- Seals the lid of a spinning bowl against aerosol and liquid, at rest and at 6,300 rpm.
- Datum: top of the bowl's rim, z = 0.
- Rim: an inward lip 2 mm thick with its edge at radius 171. Its underside runs into the wall, inside radius 179, through a 4 mm corner radius.
- Lid: flat brim at z = +4 out to radius 177.5. A guide skirt inside it has its outer face at radius 166 and hangs to z = -8; it must not touch.
- The lid comes straight down without turning.
- Must come off by hand for cleaning, and must not roll off at speed.
- 70% ethanol; steam at 121 °C.
- 600 needed each year.

Steam and ethanol point to EPDM, compression-moulded as one ring. A groove 1.7 mm wide pinches the 2 mm lip by 0.15 mm on each face, so it holds without glue and can be pulled off.

Sealing is done by a fin 8 mm long and 1.4 mm thick that leans inward at 30°. Its free tip stands about 2 mm above the brim's closed position, so the lid bends it down lightly. Because it leans inward, spin throws it up against the lid.

That pull also tries to roll the ring off the lip. A heel 2.5 mm thick therefore follows the bowl's corner to the wall and runs 7 mm down, where spin seats it. The inner radius of 167.5 keeps 1.5 mm from the guide skirt. Thin sections let the ring fold out of its mould.

The part in build123d (millimetres):

```python
"""Rim seal. Its groove grips the bowl's lip, whose top is z = 0. Its fin leans inward, so that spin and spilled liquid press it to the lid.
Its heel follows the bowl's shoulder to the wall, where the spin seats it, so that the fin's pull cannot roll it off the lip."""

from build123d import *

BOWL_R = 181
BOWL_SHOULDER = 6
BOWL_WALL, LIP_R = 2, 171
SEAL_R, SEAL_OUT_R, SEAL_ROUND = 167.5, 176, 0.5
SEAL_LEG, HEEL_T, HEEL_DEPTH, SEAL_GRIP = 2.3, 2.5, 7, 0.15  # the leg above and the heel below pinch the bowl's lip
FIN_L = 8
FIN_T = 1.4
FIN_ANGLE = 30


def at_radius(shapes, r):
    return shapes.filter_by(lambda v: abs(v.X - r) < 0.01)


def at_height(shapes, h):
    return shapes.filter_by(lambda v: abs(v.Y - h) < 0.01)


under, root, wall = SEAL_GRIP - BOWL_WALL, LIP_R + SEAL_GRIP, BOWL_R - BOWL_WALL
with BuildPart() as seal:
    with BuildSketch(Plane.XZ) as section:
        Polygon((SEAL_R, under - HEEL_T), (wall - HEEL_T, under - HEEL_T), (wall - HEEL_T, -HEEL_DEPTH), (wall, -HEEL_DEPTH), (wall, under),
                (root, under), (root, -SEAL_GRIP), (SEAL_OUT_R, -SEAL_GRIP), (SEAL_OUT_R, SEAL_LEG), (SEAL_R, SEAL_LEG), align=None)
        for inset in (0, HEEL_T):
            fillet(at_radius(at_height(section.vertices(), under - inset), wall - inset), BOWL_SHOULDER - BOWL_WALL - inset)
        with Locations(Location((SEAL_OUT_R, SEAL_LEG), -FIN_ANGLE)):
            Rectangle(FIN_L, FIN_T, align=Align.MAX)
        fillet(section.vertices().filter_by(lambda v: v.X < LIP_R or v.Y > 0 and v.X < SEAL_OUT_R - 1), SEAL_ROUND)
    revolve(axis=Axis.Z)

result = seal.part
```
